Two of these hold the folding pull handle of a power module. Each stands on the front panel. Datum: the panel's front face, on the post's axis; heights in mm.
- An M2.5 screw comes through the panel on the axis and stands 3.5 out.
- The hinge axis crosses the post at 14.3.
- The handle ends in a flat tongue, 2 thick and 4 wide, which reaches 2 past the hinge axis. It swings from 30 degrees below the panel's parallel on one side to the same on the other.
- Hinge pin: a coiled spring pin, 1.5 x 5.5, pressed into the post.
- Pull: 80 N on the handle, which may all fall on one post.
- At most 25 in front of the panel. Fingers touch it.
- 40,000 a year.

At 40,000 a year a plain round post is cheapest headed from wire, with no undercut. I use C10C steel, 6 mm across, then saw the slot, drill, tap and chrome it.

The slot is 2.2 wide for the 2 mm tongue and open at the end, so the handle swings over to either side. Its floor is at 10, which leaves 4.3 below the hinge axis for the tongue's end to turn in.

The thread is tapped 5.5 deep and the screw uses 3.5 of it, nearly eight turns. The drill stops at 7, so 3 mm of solid steel remains under the slot.

The post ends at 17.8, 3.5 beyond the hinge axis, with a 2.5 mm rounding for the fingers. If one post takes all 80 N, the pin bears on its two cheeks at about 16 MPa.

The part in OpenSCAD (millimetres):

```openscad
// Handle post.

$fn = 96;

POST_D = 6;
POST_L = 17.8;
POST_DOME = 2.5;
POST_THREAD = 2.5;
POST_TAP_L = 5.5;
POST_DRILL_L = 7;
POST_SLOT = 2.2;
PIVOT = 14.3;
PIN_D = 1.5;
SLOT_FLOOR = 10;

eps = 0.01;

module slot() {
    translate([-POST_D, -POST_SLOT / 2, SLOT_FLOOR])
        cube([2 * POST_D, POST_SLOT, POST_L - SLOT_FLOOR + eps]);
}

module pin() {
    translate([0, 0, PIVOT])
        rotate([90, 0, 0])
            cylinder(d = PIN_D, h = 2 * POST_D, center = true);
}

module domed_rod() {
    steps = $fn / 4;
    rotate_extrude()
        polygon(concat(
            [[0, 0], [POST_D / 2, 0]],
            [for (i = [0 : steps])
                let (a = 90 * i / steps)
                [POST_D / 2 - POST_DOME + POST_DOME * cos(a),
                 POST_L - POST_DOME + POST_DOME * sin(a)]],
            [[0, POST_L]]
        ));
}

module post() {
    difference() {
        domed_rod();
        slot();
        pin();
        translate([0, 0, -eps])
            cylinder(d = POST_THREAD, h = POST_TAP_L + eps);
        translate([0, 0, -eps])
            cylinder(d = 2 * POST_THREAD * 0.41, h = POST_DRILL_L + eps);
    }
}

post();
```
